The fingers of a prosthetic hand turn on a servo at one side. This part is the journal at the other side, between two printed ears of the palm. Distances run outward from the bottom of the inner ear's seat.

- Inner ear: a 4 mm hole from 0 to 1.8, its last 0.3 a lead-in, with an M2 insert behind it.
- Fingers' cheek: from 2.1 to 6.4, with an acetal bush of 4 mm bore, about 0.04 mm less once pressed in. The bush's middle is at 3.8.
- Outer ear: a 6 mm hole from 6.7 to 9.1.
- A knock on the open fingers puts 240 N across the bush.
- It goes in from outside after the fingers are in place, and must come out again for service. Little may stand out beyond the outer ear, as a glove slides over it.
- 100 a year.

Because it goes in from outside, the part steps up outward: a 3.9 mm journal, then a 5.95 mm collar that fills the outer ear. It is turned from 303 stainless, tumbled and blackened.

Holding it at both ends is what makes the printed ears last. The load sits 2.9 mm from the middle of the inner seat and 4.1 mm from that of the outer ear. The inner ear takes 240 × 4.1 / 7 = 141 N, or about 30 MPa on the 1.2 mm that lead-in and chamfer leave of its seat. Held in that short seat alone, the journal would pry it open.

The journal bends with 240 × 2.9 × 4.1 / 7 = 408 N mm. With a 2.2 mm bore its modulus is 5.2 mm³, so the stress is about 78 MPa.

An M2 × 10 screw through the bore clamps the sleeve against the insert. Its head sits in a 4.2 mm counterbore, 1.6 mm deep, and stands out only 0.4 mm. Both leading edges have 0.3 mm chamfers.

CAD program (CadQuery, mm):

```python
"""Knuckle sleeve."""

import cadquery as cq

LEAD_IN = 0.3
PIVOT_D, PIVOT_PLAY = 4, 0.1  # pressing a bush in takes about 0.04 of the play
PIVOT_L = 5.5
PIVOT_BORE = 2.2
PIVOT_SEAT = 1.8
PIVOT_SCREW_L = 8
COLLAR_D, COLLAR_PLAY, COLLAR_BORE, KNUCKLE_SCREW_L = 6, 0.05, 4.2, 10  # the fingers' sleeve ends in a collar, which lies in the palm's outer ear
EAR_X = -13.5
OUTER_EAR_X = (-20.8, -18.4)
COLLAR_Z = [EAR_X + PIVOT_SEAT - x for x in OUTER_EAR_X[::-1]]  # along the fingers' sleeve
KNUCKLE_GRIP = PIVOT_L + KNUCKLE_SCREW_L - PIVOT_SCREW_L

journal, collar = PIVOT_D - PIVOT_PLAY, COLLAR_D - COLLAR_PLAY
head = (
    cq.Workplane("XY", origin=(0, 0, COLLAR_Z[0]))
    .circle(collar / 2)
    .extrude(COLLAR_Z[1] - COLLAR_Z[0])
    .edges("<Z")
    .chamfer(LEAD_IN)
)
sleeve = (
    cq.Workplane("XY")
    .circle(journal / 2)
    .extrude(COLLAR_Z[0])
    .edges("<Z")
    .chamfer(LEAD_IN)
    .union(head)
    .faces(">Z")
    .workplane(origin=(0, 0, COLLAR_Z[1]))
    .cboreHole(PIVOT_BORE, COLLAR_BORE, COLLAR_Z[1] - KNUCKLE_GRIP)
)

result = sleeve
```
